Oil comes back to this tank with air in it, and the pump's suction must not take it in again. Design the divider that makes the oil go the long way round.

The tank is 676 wide, 276 deep and 418 high inside. From the middle of its floor, the return tube ends at x 220, 136 mm up. The suction pipe leaves the front wall at x −295, 123 mm up. The divider stands at x −100 and can be welded to the front and back walls before the floor goes on. A level probe hangs at x 0.

Up to 120 L/min passes. Both sides must keep the same level, and both must drain. It stands in hydraulic oil all its life. 80 a year.

Return and suction are almost at the same height, so without a wall the oil would run straight across. A flat 2 mm sheet, 260 high and as wide as the tank's 276 mm depth, blocks that path. It ends 158 mm below the roof, where air can gather freely over both sides.

In a full tank most of the oil goes over the top, where its bubbles can escape. Below 260 mm it all passes through the two lower corners, cut off by 70 × 70 mm. They give 4,900 mm² together, so even then 120 L/min goes through at 0.41 m/s. They also level and drain both sides.

Between the corners, a 136 mm edge stands on the floor.

DC01 is the cheap choice for flat, lightly loaded sheet. It is laser-cut and left bare: oil protects it, and a coating could flake off into the suction.

CAD program (OpenSCAD, mm):

```openscad
// Oil tank baffle, drawn lying flat: from the middle of its foot, x runs along the tank's depth, y up and z along the tank's width.

$fn = 96;

SHEET = 2;
OIL_TANK = [680, 280, 420];

// returning oil gives up its air before it reaches the suction side
module oil_tank_baffle() {
    half = [
        [OIL_TANK[1] / 2 - SHEET - 70, 0],
        [OIL_TANK[1] / 2 - SHEET, 70],
        [OIL_TANK[1] / 2 - SHEET, 260]
    ];
    linear_extrude(height = SHEET)
        polygon(concat(half, [for (i = [2:-1:0]) [-half[i][0], half[i][1]]]));
}

oil_tank_baffle();
```
